Subject: the turning body of a robot's drive wheel, with the motor inside. Datum is its open, inboard end; distances run outward.

It holds a 20-pole magnet ring, 50 mm outside, from 11.5 to 35.5, and must close the magnets' flux path. A bearing, 28 mm outside and 8 mm wide, sits from 39.5 to 47.5; its inner ring stands still. The motor cover closes the open end with a 50 mm spigot, 2 mm long, and six M3 screws on a 56 mm circle. The coils end at 38.5 and are 40.4 mm across.

A polyurethane tyre, 78 mm outside, is moulded on from 3 to 48 and mustn't creep under 2 Nm or peel under 450 N. The outer end is closed against dust, is seen, and may reach 55. Two per robot, 4,000 a year.

Because the body is the magnets' return path it must be steel, and 11SMnPb30 turns quickly. It is 62 mm outside, with a 6 mm wall round the magnets. Half a pole is π × 50 / 40 = 3.9 mm wide, so even the 5 mm left under the tyre grooves carries its flux.

Magnet seat, cover register and bearing seat are bored in one chucking, which keeps the air gap even. A step to 46 mm stops the magnets at 35.5. The bearing seat is 27.99 mm, a light press. A 23 mm relief, 0.7 mm deep, keeps the still inner ring off the turning floor.

Two grooves, 3.15 mm wide and 1 mm deep, key the tyre sideways; a knurled band between them takes the torque. The first groove starts at 10, beyond the M3 holes, which end at 8.5.

The outer face is closed, with a 25 mm boss that thickens it behind the bearing. Nickel protects it; the tyre's seat is masked, then blasted and primed.

CAD program (OpenSCAD, mm):

```openscad
// Rotor cup.

$fn = 180;

PITCH = 0.5;  // M3
CUP_D = 62;
CUP_RIM_Z = 48.5;
FACE_D = 55;
FACE_Z = 50;
BOSS_D = 25;
BOSS_Z = 51.5;
TYRE_GROOVE = [3.15, 1];  // width, depth
TYRE_GROOVES_Z = [10, 38];
BEARING_D = 28;
BEARING_W = 8;
CUP_BORE = 50;
CUP_STEP_D = 46;
CUP_FLOOR_Z = 39.5;
RELIEF_D = 23;
RELIEF = 0.7;
STACK_Z = [11.5, 35.5];
CUP_PCD = 56;
CUP_SCREWS = 6;
CUP_TAP = 6.5;
CUP_DRILL = 8.5;
SEAT = 0.01;
LEAD_IN = 0.5;
eps = 0.01;

seat = (BEARING_D - SEAT) / 2;
foot = CUP_FLOOR_Z + BEARING_W;
bottom = foot + RELIEF;

// From the boss on the bright face to the open end.
cup_outside = [
    [BOSS_D / 2 - LEAD_IN, BOSS_Z],
    [BOSS_D / 2, BOSS_Z - LEAD_IN],
    [BOSS_D / 2, FACE_Z],
    [FACE_D / 2, FACE_Z],
    [CUP_D / 2, CUP_RIM_Z],
    [CUP_D / 2, 0.3],
    [CUP_D / 2 - 0.3, 0]
];

// From the open end: magnet seat, floor, bearing seat, relief for the inner ring.
cup_inside = [
    [CUP_BORE / 2 + LEAD_IN, 0],
    [CUP_BORE / 2, LEAD_IN],
    [CUP_BORE / 2, STACK_Z[1]],
    [CUP_STEP_D / 2, STACK_Z[1]],
    [CUP_STEP_D / 2, CUP_FLOOR_Z],
    [seat + LEAD_IN, CUP_FLOOR_Z],
    [seat, CUP_FLOOR_Z + LEAD_IN],
    [seat, foot],
    [RELIEF_D / 2, foot]
];

module ring(bore, outside, z0, z1) {
    rotate_extrude()
        translate([bore / 2, z0])
            square([(outside - bore) / 2, z1 - z0]);
}

// The grooves round the cup, which the tyre fills. A knurled band between them takes the torque; it isn't drawn
module tyre_keys() {
    for (z = TYRE_GROOVES_Z)
        ring(CUP_D - 2 * TYRE_GROOVE[1], CUP_D + 2, z, z + TYRE_GROOVE[0]);
}

module cover_screws() {
    for (k = [0 : CUP_SCREWS - 1])
        rotate([0, 0, 360 / CUP_SCREWS * k])
            translate([CUP_PCD / 2, 0, -eps]) {
                cylinder(d = 3, h = CUP_TAP + eps);  // M3
                cylinder(d = 3 - PITCH, h = CUP_DRILL + eps);
            }
}

difference() {
    rotate_extrude()
        polygon(concat([[0, BOSS_Z]], cup_outside, cup_inside,
                       [[RELIEF_D / 2, bottom], [0, bottom]]));
    tyre_keys();
    cover_screws();
}
```
